- One sheet of the iron core in a small linear motor's moving coil. It guides flux from a row of magnets through twelve coils.
- Datum: middle of the core at the tooth tips; x toward the lead end. The core is 27.5 mm high; its back carries a plate 210.9 mm long.
- Magnets pass below at 15 mm pole pitch, at up to 5 m/s.
- Coils sit at 17.5 mm pitch, centred. Each reaches 5.14 mm out from its tooth's flank, insulation included, and 20.1 mm down from the yoke. Some slots also hold a 0.25 mm film. Resin at least 1 mm thick covers the coils' undersides.
- The core's ends must not add noticeable cogging.
- Iron may reach x = +108 at the lead end, where wires pass, and -111 at the far end.
- An ST2.2 tapping screw enters the stack's side at x = 78.75, z = 24.1.
- 64,000 a year.

At 5 m/s the flux alternates at 5 / 0.03 = 167 Hz, which 0.5 mm electrical steel handles with modest loss. The quantity pays for a stamping die.

Two coil sides and a film take 10.53 mm of each pitch. Teeth 6.8 mm wide leave slots of 10.7. The slots are 21.4 mm deep, so 1.3 mm remains for resin under the coils, and the yoke gets 6.1 mm.

A core that ends abruptly is pulled from magnet to magnet. A thin unwound tooth at each end counters this, the two being 215.5 mm or 14.4 pole pitches apart. The lead end is short of room, so its tooth stands at +106.25 and the other at -109.25. Both are 2 mm wide, and shorter than the wound teeth: 18.7 and 18.9 mm.

The 1.85 mm hole takes the earth screw. It is over a tooth, where it disturbs the flux least. Corners have a 0.25 mm radius for the die's sake.

CAD program (build123d, mm):

```python
"""Narrow lamination."""

from build123d import *

WIDE, NARROW = UNITS = (0, 1)
COIL_H = (38, 29)
FACE_L = (365.5, 210.9)
FACE_T = (2, 1.5)
BOLT_PITCH = (89.5, 52.5)
BOLT_ROWS = 4
SHEET_T = 0.5
TEETH = 12
TOOTH_W = (13.5, 6.8)
SLOT_DEPTH = (29.5, 21.4)
CORNER_R = 0.25
END_TOOTH_X = ((181, -185), (106.25, -109.25))  # from the middle of the core; the splices keep the lead end's close, so the far end's stands further out
END_TOOTH_W = (3.5, 2)
END_TOOTH_LIFT = ((5.5, 5), (2.7, 2.5))  # matched to their places, so that the two ends' cogging cancels
END_STEP = 1.5  # the yoke's ends dip under the resin
EARTH_HOLE_D = (2.45, 1.85)
EARTH_DOWN = 3.4  # under the core's back
CORE_H = [COIL_H[u] - FACE_T[u] for u in UNITS]
TOOTH_PITCH = [BOLT_PITCH[u] * BOLT_ROWS / TEETH for u in UNITS]
FROM_FOOT = (Align.CENTER, Align.MIN)
FROM_TOP = (Align.CENTER, Align.MAX)


def row(count, pitch):
    """Evenly spaced places about 0, the highest first."""
    return [((count - 1) / 2 - k) * pitch for k in range(count)]


def comb(u):
    """The core's outline, along and up: yoke, teeth and end teeth."""
    lead, far = END_TOOTH_X[u]
    with BuildSketch() as outline:
        with Locations((0, SLOT_DEPTH[u])):
            Rectangle(FACE_L[u], CORE_H[u] - SLOT_DEPTH[u], align=FROM_FOOT)
            with Locations(((lead + far) / 2, 0)):
                Rectangle(lead - far + END_TOOTH_W[u], CORE_H[u] - END_STEP - SLOT_DEPTH[u], align=FROM_FOOT)
            with GridLocations(TOOTH_PITCH[u], 0, TEETH, 1):
                Rectangle(TOOTH_W[u], SLOT_DEPTH[u], align=FROM_TOP)
            for x, lift in zip(END_TOOTH_X[u], END_TOOTH_LIFT[u]):
                with Locations((x, 0)):
                    Rectangle(END_TOOTH_W[u], SLOT_DEPTH[u] - lift, align=FROM_TOP)
    return outline.sketch


def earth_hole(u):
    return row(BOLT_ROWS, BOLT_PITCH[u])[0], CORE_H[u] - EARTH_DOWN


u = NARROW

with BuildPart() as sheet:
    with BuildSketch() as outline:
        add(comb(u))
        fillet(outline.vertices(), CORNER_R)
        with Locations(earth_hole(u)):
            Circle(EARTH_HOLE_D[u] / 2, mode=Mode.SUBTRACT)
    extrude(amount=SHEET_T)

result = sheet.part
```
